- Soft nose of a steel stop screw; it ends the stroke of an air-driven table. Two per product, 6,000 a year.
- Each stop brings 0.05 J, with up to 158 N of air thrust still pushing. The peak force should stay below 500 N.
- Seat: the screw's flat end, 6.6 mm across. In its centre is a hole 4 mm across for 1.6 mm, then 4.9 across to a depth of 3.2.
- It is struck by a flat steel face, at one of the two ends only 6 mm across.
- Must go in by hand, without glue, and be replaceable.
- 0 to 60 °C, traces of oil.

Force and travel settle the head. If it gives 0.6 mm, a peak of 480 N absorbs about ½ x 480 x 0.6 mm = 0.144 J, and the blow brings 0.05 + 158 x 0.0006 = 0.145 J. At 2.5 mm thick that is a squeeze of a quarter, which I trust a polyurethane to repeat; hardness and life are to be tested. A diameter of 6 mm matches the smaller striking face and stays on the screw's flat.

Below it a 4 mm stem carries a barb, 4.7 mm across, that tapers to a 3.5 mm nose. It squeezes through the hole and opens behind the lip with 0.2 mm to spare. The stem stands on the hole's floor.

TPU is injection moulded. The barb is an undercut, so the mould parts along the tip's axis and is gated at the head's rim.

CAD program (build123d, mm):

```python
"""Stop tip."""

from build123d import *

LEAD_IN = 0.3  # chamfer around the head's struck face
STEM_D, STEM_L, STEM_LIP = 4, 3.2, 1.6  # its hole, and the length of that hole before the undercut
BARB_D, BARB_LAND, BARB_NOSE_D, BARB_PLAY = 4.7, 0.2, 3.5, 0.2
TIP_D, TIP_T = 6, 2.5
STANDING = (Align.CENTER, Align.CENTER, Align.MIN)


def turned(points):
    """A solid of revolution about z from (diameter, z) points."""
    with BuildPart() as solid:
        with BuildSketch(Plane.XZ):
            with BuildLine():
                Polyline(*[(d / 2, z) for d, z in points], close=True)
            make_face()
        revolve(axis=Axis.Z)
    return solid.part


head_d = TIP_D
head_t = TIP_T

barb = -STEM_LIP - BARB_PLAY
with BuildPart() as part:
    Cylinder(head_d / 2, head_t, align=STANDING)
    chamfer(part.edges().sort_by(Axis.Z)[-1], LEAD_IN)
    add(turned([(0, 0), (STEM_D, 0), (STEM_D, barb), (BARB_D, barb), (BARB_D, barb - BARB_LAND), (BARB_NOSE_D, -STEM_L), (0, -STEM_L)]))

result = part.part
```
